A delivery robot's drive wheels trail on sprung arms under a steel chassis plate. This part carries one end of an arm's pivot; two of them face each other across each arm. Datum: the pivot axis.

- The flat underside of the 4 mm mild steel plate lies 72 mm above the axis. The plate can be cut to suit.
- An M10 screw clamps a sleeve, 20 mm across and 42.4 mm long, between the two parts. They must line up well enough for the screw to pass.
- The floor is 52 mm below the axis; keep at least 27 mm clear of it.
- Worst loads on a pair: 145 N sideways and a 20 N m twist about the vertical from tyre scrub; 320 N downward with a 40 N m tilting moment when a bump drives the arm onto its stop.
- Indoor use; 1,200 a year.

The part only has to reach 72 mm down from a plate and hold a screw, so a flat 5 mm S235 profile is enough, laser-cut and welded on. A 20 mm tab on its top edge sets its place in a slot of the plate, without a fixture for each one.

It widens from 36 mm at the foot to 52 mm at the plate, where sideways bending is greatest. Half of 145 N on a 72 mm lever is 5,220 N mm; on 217 mm³ that makes 24 MPa. The twist adds about 13 MPa. The tilting moment becomes 40,000 / 47.4 = 844 N up and down in the pair. With half of the 320 N that is about 1,000 N, or 7 MPa beside the hole.

The foot ends 18 mm below the axis, 34 mm above the floor, with 14 mm corner radii. Welding pulls the plates, so the 10.2 mm holes of each pair are drilled in line afterwards.

CAD program (CadQuery, mm):

```python
"""Pivot lug. Hangs under the chassis, one on each side of an arm; the holes of a pair are drilled in line after welding."""

import cadquery as cq

TAB_L = 20
TAB_H = 3.5
LUG_T, LUG_EDGE, LUG_R, LUG_TOP = 5, 18, 14, 26  # measured from the pivot
CASTER_H = 124
PIVOT_Z = 52
PIVOT_HOLE = 10.2
CHASSIS_Z = CASTER_H

top = CHASSIS_Z - PIVOT_Z
tab = cq.Workplane("XY", origin=(0, top, 0)).box(TAB_L, TAB_H, LUG_T, centered=(True, False, False))
hole = cq.Workplane("XY").circle(PIVOT_HOLE / 2).extrude(LUG_T)
lug = (
    cq.Workplane("XY")
    .polyline([(-LUG_EDGE, -LUG_EDGE), (LUG_EDGE, -LUG_EDGE), (LUG_TOP, top), (-LUG_TOP, top)])
    .close()
    .extrude(LUG_T)
    .edges("|Z")
    .edges("<Y")
    .fillet(LUG_R)
    .union(tab)
    .cut(hole)
)

result = lug
```
